- Last housing of a hollow robot wrist. It joins a slanted joint to the tool flange's bearing.
- Datum: the knuckle, where both axes cross; the slanted axis points 145° away from the tool axis. Sizes in mm.
- Slanted side: a steel gear ring of 135.96 diameter ends 5 from the knuckle. It has eight M5 threads aimed at the knuckle, 80° from the slanted axis. A neighbour turns past at 27.5.
- Tool side: a 60 × 90 × 13 bearing lies from 41 to 54. A clamping ring of 116 diameter is screwed on at 54, on eight points of a 102 circle.
- Gears up to 67 across turn inside, round a central hose.
- Load: 40 kg, 230 from the knuckle, or 90 N m; about 260 N m at peak.
- Paint and solvent outside, grease inside.
- The joints' zero positions must be visible.
- Volume: 400 a year.

A ball round the knuckle looks the same from both axes, so the body is a sphere of 82.5 mm radius cut by two planes. A tilted cone draws it in towards the clamping ring. Hollow and curved, at 400 a year, it is sand-cast in A356 on its side, with the gear room cored.

Only the joint faces and their fits are milled. The slanted face lies at 27 mm and leaves 0.5 mm to the neighbour. Its 136 mm register takes the gear ring, and about 10 mm of wall remains round it at the face. Eight M5 screws come in from outside, with their heads sunk 5 mm below the ball so that none stands proud. At 4 mm, four still would: the cone takes about 3 mm off the ball at two of them and 1 mm at the other two, and one edge of each head would stand out by up to 0.5 mm. At 5 mm, those edges lie at least 0.4 mm under the surface.

On the tool side a 90 mm seat, 13 mm deep, ends on a shoulder with an 82 mm bore, which holds the bearing's outer ring. Eight M4 threads, 14 mm deep, take the clamping ring. Small 3 mm dimples beside both joints mark zero. The casting is tumbled and painted.

The part in build123d (millimetres):

```python
"""Tip segment."""

import math
from typing import NamedTuple
from build123d import *

def sin(angle):
    return math.sin(math.radians(angle))


def cos(angle):
    return math.cos(math.radians(angle))


def polar(radius, angle):
    return radius * cos(angle), radius * sin(angle)


def ring(circle, count, first=0.0):
    return [polar(circle / 2, first + 360 * k / count) for k in range(count)]


def top(z, x=0.0, y=0.0):
    return Plane((x, y, z), (1, 0, 0), (0, 0, 1))


def far(y, x=0.0, z=0.0):
    return Plane((x, y, z), (1, 0, 0), (0, 1, 0))


class Facing(NamedTuple):
    """A milled plane: a ring between two diameters, or a rectangle."""
    plane: Plane
    size: tuple
    round: bool = True
    stock: float = 4.5
    corner: float = 1


class Bore(NamedTuple):
    """A round seat that runs into the metal from its plane; cored: the hole that is there before."""
    plane: Plane
    d: float
    depth: float
    cored: float = 0
    lead: float = 0.8


class Spigot(NamedTuple):
    """A round boss whose end lies in the plane; the metal round it is cleared to the diameter clear."""
    plane: Plane
    d: float
    depth: float
    clear: float
    lead: float = 0.8


class Holes(NamedTuple):
    """Like holes that start on a plane. kind: plain, tapped or reamed; head: a counterbore's diameter and depth; sink: a countersink's diameter; flare: the chamfer on a spot face's mouth, whose hole has its edge broken too."""
    plane: Plane
    points: list
    d: float
    depth: float
    kind: str = "plain"
    head: tuple = ()
    sink: float = 0
    flare: float = 0

    def places(self, lift=0.0):
        return [self.plane.location * Pos(x, y, lift) for x, y in self.points]


class Notches(NamedTuple):
    """Radial slots with round ends, evenly spaced from +X, that reach from one radius to another."""
    plane: Plane
    inner: float
    outer: float
    width: float
    depth: float
    count: int


PITCH = {3: 0.5, 4: 0.7, 5: 0.8, 6: 1, 8: 1.25, 10: 1.5, 12: 1.75, 14: 1.5, 16: 2, 20: 1.5, 25: 1.5}
CLEAR = {3: 3.4, 4: 4.5, 5: 5.5, 6: 6.6, 8: 9, 10: 11, 12: 13.5, 16: 17.5}
STOCK = 3
EDGE_BREAK = 0.4
WRIST_SKEW = 35
HOUSING_90 = 45.01
FLANGE_BEARING = (60, 90, 13)
ZERO_MARK = 3
BALL_RADIUS = 82.5
RIM_FACE = 27
RIM_SEAT = 5
RIM_RADIUS = 68
RIM_SCREW_SUNK = 5  # below the ball, of which the tilted cone takes up to 4.6 off over the edges of these heads
NOSE_SCREWS = ring(102, 8, 22.5)
RADIAL_ANGLES = [22.5 + 45 * k for k in range(8)]
OBLIQUE = Rot(0, 180 - WRIST_SKEW, 0)


def oblong(width, height, radius, x=0.0, y=0.0):
    with BuildSketch() as shape:
        with Locations((x, y)):
            RectangleRounded(width, height, radius)
    return shape.sketch


def disc(d):
    with BuildSketch() as shape:
        Circle(d / 2)
    return shape.sketch


def pad(plane, shape, height, taper=0.0, edge=0.0):
    """The shape raised from a plane, with draft and a rounded top edge."""
    with BuildPart() as raised:
        extrude(shape, amount=height, taper=taper)
        if edge:
            fillet(raised.faces().sort_by(Axis.Z)[-1].edges(), edge)
    return plane.location * raised.part


def eased(profile):
    """A half section (r, z) in which a third number breaks that corner."""
    points = []
    for before, (r, z, *size), after in zip(profile[-1:] + profile[:-1], profile, profile[1:] + profile[:1]):
        for other in (before, after) if size else ():
            share = size[0] / math.dist((r, z), other[:2])
            points.append((r + (other[0] - r) * share, z + (other[1] - z) * share))
        if not size:
            points.append((r, z))
    return points


def turned(profile):
    with BuildPart() as round_part:
        with BuildSketch(Plane.XZ):
            Polygon(*eased(profile), align=None)
        revolve(axis=Axis.Z)
    return round_part.part


def tube(bore, outer, start, end):
    return turned([(bore / 2, start), (outer / 2, start), (outer / 2, end), (bore / 2, end)])


def cutter(feature):
    """What a machined feature takes away, about its own plane."""
    if isinstance(feature, Facing):
        return tube(*feature.size, 0, feature.stock) if feature.round else pad(Plane.XY, oblong(*feature.size, feature.corner), feature.stock)
    if isinstance(feature, Notches):
        with BuildSketch() as slots:
            with PolarLocations((feature.inner + feature.outer + feature.width) / 2, feature.count):
                SlotOverall(feature.outer + feature.width - feature.inner, feature.width)
        return pad(top(-feature.depth), slots.sketch, feature.depth)
    r, depth = feature.d / 2, feature.depth
    if isinstance(feature, Bore):
        mouth = [(r + feature.lead, 0), (r, -feature.lead)] if feature.lead else [(r, 0)]
        return turned([(0, 0), *mouth, (r, -depth), (0, -depth)])
    if isinstance(feature, Spigot):
        end = [(r, -feature.lead), (r - feature.lead, 0)] if feature.lead else [(r, 0)]
        return turned([(feature.clear / 2, 0), (feature.clear / 2, -depth), (r, -depth), *end])
    mouth, end = [(0, 0), (r, 0)], [(0, -depth)]
    if feature.head:
        mouth = [(0, 0), (feature.head[0] / 2, 0), (feature.head[0] / 2, -feature.head[1]), (r, -feature.head[1])]
    if feature.flare:
        mouth[1:2] = [(feature.head[0] / 2 + feature.flare, 0), (feature.head[0] / 2, -feature.flare)]
        mouth[-1] += (EDGE_BREAK,)
    if feature.sink:
        wide, sunk = feature.head or (feature.sink, 0)
        point = [(wide / 2, 0.3 * (wide - feature.sink) - sunk)] if feature.head else []  # of the drill that sinks the seat
        mouth = [(0, 1), (wide / 2, 1), *point, (feature.sink / 2, -sunk), (r, r - feature.sink / 2 - sunk)]
    if feature.kind == "tapped":
        pitch = PITCH[feature.d]
        end = [(r - pitch / 2, -depth), (r - pitch / 2, -depth - 2 * pitch), (0, -depth - 2 * pitch)]
    return turned([*mouth, (r, -depth), *end])


def machine(*features):
    """Cuts facings, seats and holes into the part that is being built."""
    tools = [(cutter(feature), feature.places() if isinstance(feature, Holes) else [feature.plane.location]) for feature in features]
    add([place * tool for tool, places in tools for place in places], mode=Mode.SUBTRACT)


def broken_edges(part, breaks):
    return [edge for feature in breaks for loop in feature.loops(part) for edge in loop.edges()]


def radial(place, radius, tilt=0.0):
    """Planes round an axis for screws that point at it."""
    return [Plane(place * Rot(0, 0, angle) * Rot(0, 90 - tilt, 0) * Pos(0, 0, radius)) for angle in RADIAL_ANGLES]


def oblique(s):
    return Plane(OBLIQUE * Pos(0, 0, s))


def segment_body(end):
    with BuildPart() as body:
        Sphere(BALL_RADIUS)
        split(bisect_by=top(end + STOCK), keep=Keep.BOTTOM)
        split(bisect_by=oblique(RIM_FACE + STOCK), keep=Keep.BOTTOM)
    return body.part


def segment_room(bore, end):
    with BuildPart() as room:
        add(turned([(0, -44), (55.5, -44), (55.5, 28, 2), (bore / 2, 28), (bore / 2, end), (0, end)]))
        add(pad(oblique(RIM_SEAT + STOCK), disc(2 * RIM_RADIUS - 6), 30))
    return room.part


def zero_marks(place, radius, height):
    """Two dimples on a ball, beside a joint and that high on the place's axis."""
    return [Holes(Plane(place * Rot(side * math.degrees(math.acos(height / radius)), 0, 0) * Pos(0, 0, radius)), [(0, 0)], ZERO_MARK, 1) for side in (-1, 1)]


RIM_CUTS = [Facing(oblique(RIM_FACE), (120, 165)), Bore(oblique(RIM_FACE), 2 * RIM_RADIUS, RIM_FACE - RIM_SEAT, 30, 0.5)]
RIM_HOLES = [*[Holes(plane, [(0, 0)], CLEAR[5], 15, head=(13, RIM_SCREW_SUNK + 0.4), sink=11) for plane in radial(OBLIQUE, BALL_RADIUS, 10)], *zero_marks(OBLIQUE, BALL_RADIUS, RIM_FACE - 4)]
TIP_HOLES = [*RIM_HOLES, Holes(far(64, 0, 49), [(0, 0)], ZERO_MARK, 2.5)]
TIP_SEGMENT_CUTS = [Facing(top(54), (70, 135)), Bore(top(54), 82, 27, 76, 0), Bore(top(54), 2 * HOUSING_90, FLANGE_BEARING[2], 82, 0.5),
                    Holes(top(54), NOSE_SCREWS, 4, 14, "tapped"), *RIM_CUTS]


def tip_segment_body():
    with BuildPart() as body:
        add(segment_body(54))
        add(Pos(0, 0, 54) * Rot(0, -12, 0) * turned([(0, 20), (57, 20), (97, -140), (0, -140)]), mode=Mode.INTERSECT)
    return body.part


def tip_segment_room():
    return segment_room(76, 72)


def lift(z):
    return Pos(0, 0, z)


body = tip_segment_body()
room = tip_segment_room()
features = TIP_SEGMENT_CUTS + TIP_HOLES
breaks = ()

with BuildPart() as cast:
    add(body)
    add(room, mode=Mode.SUBTRACT)
    machine(*features)
    if breaks:
        chamfer(broken_edges(cast.part, breaks), EDGE_BREAK)

result = cast.part
```
